A drone's flight computer senses motion, so its board rides on a platform held by four rubber mounts, each 10 mm across with an M3 thread 5 mm deep in its top. From the platform's centre the mounts are at ±46 mm across and ±22 mm along the aircraft; the board, 70 × 56 mm, stands on spacers with M3 studs 3 mm long at ±30 and ±23 mm; and a cover, 80 × 66 mm at its foot, has 3 mm thick ears over the mounts. The load is well under 1 kg at twice gravity, some mist gets in, and 4,000 are needed yearly.

A flat plate does this job; what matters is that it doesn't bend between the mounts and the board. I cut it by laser from 3 mm 5052-H32, 103 × 67 mm with 5 mm corners, so the cover's foot and ears rest on metal all round. Its 55 g also helps: more mass on the same rubber lowers the frequency at which the mounts begin to isolate.

The spacers' studs are 3 mm long, and 3 mm of tapped plate takes all of that, six turns of M3, with nothing standing out below. The four outer holes are plain, 3.4 mm. One M3 × 10 screw at each passes through the cover's ear and the plate and still has 4 mm in the rubber mount, so four screws hold both pieces. It is anodised against the mist.

The part in CadQuery (millimetres):

```python
"""Computer base."""

import cadquery as cq

PLATE_T = 3
FLIGHT_SCREWS = [(x, y) for x in (-30, 30) for y in (-23, 23)]
FLIGHT_BOX = (80, 66, 44)
FLIGHT_EARS = [(x, y) for x in (-46, 46) for y in (-22, 22)]


def computer_blank():
    return (
        cq.Workplane("XY")
        .box(FLIGHT_BOX[0] + 23, FLIGHT_BOX[1] + 1, PLATE_T, centered=(True, True, False))
        .edges("|Z")
        .fillet(5)
        .cut(cq.Workplane("XY").pushPoints(FLIGHT_EARS).circle(3.4 / 2).extrude(PLATE_T))
    )


result = computer_blank().cut(
    cq.Workplane("XY").pushPoints(FLIGHT_SCREWS).circle(3 / 2).extrude(PLATE_T)
)
```
